Each end of a stator stack needs a part that keeps the coils off the iron and holds the winding heads in place. One design serves both ends: 6,000 a year.

Measure from the stack's face. The stack has a 74 mm bore and twelve slots between 10.5 mm parallel teeth, from radius 39 to 53.5, with 3 mm mouths. It has 2.5 mm holes on a 112 circle at 45°, 135°, 225° and 315°. Slot liners stand 3 mm out of it. Coil heads fill radius 39.8 to 51.5 and stand 3.6 mm above the liners' ends inside, 6.7 mm outside. A winding needle passes each slot mouth.

At one end a 1.6 mm circuit board and its 2.7 mm deep cover go on behind the heads. Both have 2.2 mm holes on a 111.4 circle at 30° and 150°. The coils' wire ends pass through the board and end at 13.4 mm. All must end within 16 mm. A 72.6 mm rotor passes through; the casing around is 116 across. Windings may reach 145 °C.

PPS-GF40 stays stiff at 145 °C and fills thin walls, so the part is injection moulded, parted at the face on the stack.

A 3 mm base repeats the slots and ends flush with the liners. Two ring walls hold the heads. The inner one rises 4.5 above the base for 3.6 of coil, the outer one 8 for 6.7. The inner wall is cut through at every slot mouth, 3 wide, for the needle. To leave the mould, the outer wall leans by 1° and the inner one by 1.8°. Straight slots and a straight bore in the base, 3 mm deep, would drag in the mould, so both widen toward the stack by 0.5°, or 0.03 mm a side. The mould's half on that side forms them, as the inner wall stands slightly over the slots. At their narrow end, level with the liners' ends, the slots have the size of the stack's, so the liners still fit.

The board rests on the outer wall at 11 mm. Two pegs there, 4.3 long, pass through board and cover and end at 15.3. They stand at 30° and 150°, so the board goes on at one angle only. Four shorter tapered pegs underneath find the stack's holes.

The bore is 74.6 at its narrow end, just behind the stack's own, and clears the rotor by 1 mm.

CAD program (CadQuery, mm):

```python
"""End insulator. Covers one end of the teeth; its two walls keep the winding heads in. z = 0 lies on the stack."""

from math import cos, radians, sin, tan
import cadquery as cq

STATOR_BORE_D = 74
SLOTS, TOOTH_W, SLOT_TOP, SLOT_BOTTOM, SLOT_MOUTH_W, SLOT_CORNER_R = 12, 10.5, 39, 53.5, 3, 1
SLOT_PITCH = 360 / SLOTS
PIN_CIRCLE, PIN_HOLE_D, PIN_ANGLES = 112, 2.5, (45, 135, 225, 315)  # larger holes narrow the yoke, and the rotor cogs on them
INSULATOR_D, INSULATOR_BORE_D, INSULATOR_T = 115, 74.6, 3
BASE_DRAFT = 0.5  # the base's slots and bore widen toward the stack, to leave the mould
INNER_WALL_T, INNER_WALL_H, OUTER_WALL_D, OUTER_WALL_T, INSULATOR_H = 1.8, 7.5, 109, 2.4, 11
PEG_CIRCLE = OUTER_WALL_D + OUTER_WALL_T
PEG_D = 2
PEG_ANGLES = (30, 150)
BOARD_T = 1.6
BOARD_COVER_T = 1.5
BOARD_COVER_ROOM = 1.2
PEG_L = BOARD_T + BOARD_COVER_ROOM + BOARD_COVER_T


def slope(angle):
    return tan(radians(angle))


def polar(radius, angle):
    return radius * cos(radians(angle)), radius * sin(radians(angle))


def on_circle(diameter, angles, z=0):
    return [(*polar(diameter / 2, angle), z) for angle in angles]


def slot_half_width(radius, inset=0):
    return radius * slope(SLOT_PITCH / 2) - (TOOTH_W / 2 + inset) / cos(radians(SLOT_PITCH / 2))


def slot_outline(z, growth=0):
    """One slot on +X, between parallel teeth, with its mouth running on into the bore."""
    top, bottom, mouth = SLOT_TOP - growth, SLOT_BOTTOM + growth, SLOT_MOUTH_W / 2 + growth
    side = [(STATOR_BORE_D / 2 - 1, mouth), (top, mouth), (top, slot_half_width(top, -growth)), (bottom, slot_half_width(bottom, -growth))]
    points = [(x, -y) for x, y in side] + side[::-1]
    wire = cq.Wire.makePolygon([cq.Vector(x, y, z) for x, y in points], close=True)
    corners = [v for v in wire.Vertices() if abs(v.Y) > SLOT_MOUTH_W]
    wire = wire.fillet2D(SLOT_CORNER_R + growth, corners)
    lips = [v for v in wire.Vertices() if abs(v.Y) < SLOT_MOUTH_W and v.X > SLOT_TOP - 1]
    return wire.fillet2D(0.3 - growth, lips)


lean = (INSULATOR_H - INSULATOR_T) * slope(1)
inner, outer = INSULATOR_BORE_D / 2, OUTER_WALL_D / 2
insulator = (
    cq.Workplane("XZ")
    .polyline([(inner + INSULATOR_T * slope(BASE_DRAFT), 0), (INSULATOR_D / 2, 0), (INSULATOR_D / 2 - INSULATOR_T * slope(1), INSULATOR_T),
               (outer + OUTER_WALL_T, INSULATOR_T), (outer + OUTER_WALL_T - lean, INSULATOR_H), (outer + lean, INSULATOR_H), (outer, INSULATOR_T), (inner + INNER_WALL_T, INSULATOR_T),
               (inner + INNER_WALL_T - lean, INNER_WALL_H), (inner + lean, INNER_WALL_H), (inner, INSULATOR_T)])
    .close()
    .revolve(360, (0, 0, 0), (0, 1, 0))
)

# The slots have the stack's size at their narrow end, level with the liners' ends
slot = cq.Solid.makeLoft([slot_outline(0, INSULATOR_T * slope(BASE_DRAFT)), slot_outline(INSULATOR_T)], True)
slots = cq.Workplane("XY").polarArray(0, 0, 360, SLOTS).eachpoint(lambda loc: slot.moved(loc))
insulator = insulator.cut(slots)

# The winding needle passes the inner wall at each slot
needle_gaps = (
    cq.Workplane("XY", origin=(0, 0, INSULATOR_T))
    .polarArray(inner + 1, 0, 360, SLOTS)
    .rect(4, SLOT_MOUTH_W)
    .extrude(INSULATOR_H, taper=-1.5)
)
insulator = insulator.cut(needle_gaps)

# Pegs for the stack's pin holes
pin = cq.Solid.makeCone(PIN_HOLE_D / 2 - 0.25, PIN_HOLE_D / 2 - 0.12, 2, pnt=cq.Vector(0, 0, -2))
pins = cq.Workplane("XY").pushPoints(on_circle(PIN_CIRCLE, PIN_ANGLES)).eachpoint(lambda loc: pin.moved(loc))
insulator = insulator.union(pins)

# Pegs for the board; they stand above the coils' ends, and so find it first
peg = cq.Solid.makeCone(PEG_D / 2, PEG_D / 2 - 0.2, PEG_L)
pegs = cq.Workplane("XY").pushPoints(on_circle(PEG_CIRCLE, PEG_ANGLES, INSULATOR_H)).eachpoint(lambda loc: peg.moved(loc))
insulator = insulator.union(pegs)

result = insulator
```
